Where the mains cord enters the back of a sander's housing, a bought strain relief has to be held so that tugs and twists on the cord never reach the wires. The relief snaps into thin sheet, through a hole 16 mm across with two flats 14.2 mm apart, but the housing's wall is 6.8 mm thick there and has a round opening about 22 mm wide. Centred on this opening are a flat pad of about 53 x 32 mm and two holes for M4 screws, 17 mm to either side. The place is dusty, and 3,000 machines are built a year.

The relief can't snap into a wall 6.8 mm thick, so a thin plate over the opening holds it. It is 1.5 mm DC01 sheet, screwed to the pad.

The hole has the relief's double-D shape, 16 mm with flats 14.2 mm apart. A round hole would let the bush turn when the cord is twisted. The flats face the screws, which leaves 7.6 mm of sheet between the hole and each 4.5 mm screw hole.

With its rounded ends the plate is 50 mm long and 29 mm high. It laps the 22 mm opening by more than 3 mm above and below, which keeps dust out, and stays within the pad. A pull on the cord goes through the plate into two screws 34 mm apart.

It is flat, and 3,000 a year don't call for a die, so it is cut by laser. Tumbling takes off the burrs, and zinc plating protects the cut edges.

The model, in build123d:

```python
"""Cord plate."""

from build123d import *

CUT, KEEP = Mode.SUBTRACT, Mode.INTERSECT
CLEAR = {4: 4.5, 5: 5.5, 6: 6.6, 8: 9}  # clearance holes, ISO 273
CORD_SCREWS = 34
CORD_PLATE = (50, 29)
CORD_PLATE_T = 1.5
RELIEF_HOLE = 16
RELIEF_FLATS = 14.2  # the strain relief's double-D hole keeps it from turning


def relief_hole():
    with BuildSketch() as hole:
        Circle(RELIEF_HOLE / 2)
        Rectangle(RELIEF_FLATS, 2 * RELIEF_HOLE, mode=KEEP)
    return hole.sketch


with BuildPart() as plate:
    with BuildSketch():
        SlotOverall(*CORD_PLATE)
        add(relief_hole(), mode=CUT)
        with GridLocations(CORD_SCREWS, 0, 2, 1):
            Circle(CLEAR[4] / 2, mode=CUT)
    extrude(amount=CORD_PLATE_T)

result = plate.part
```
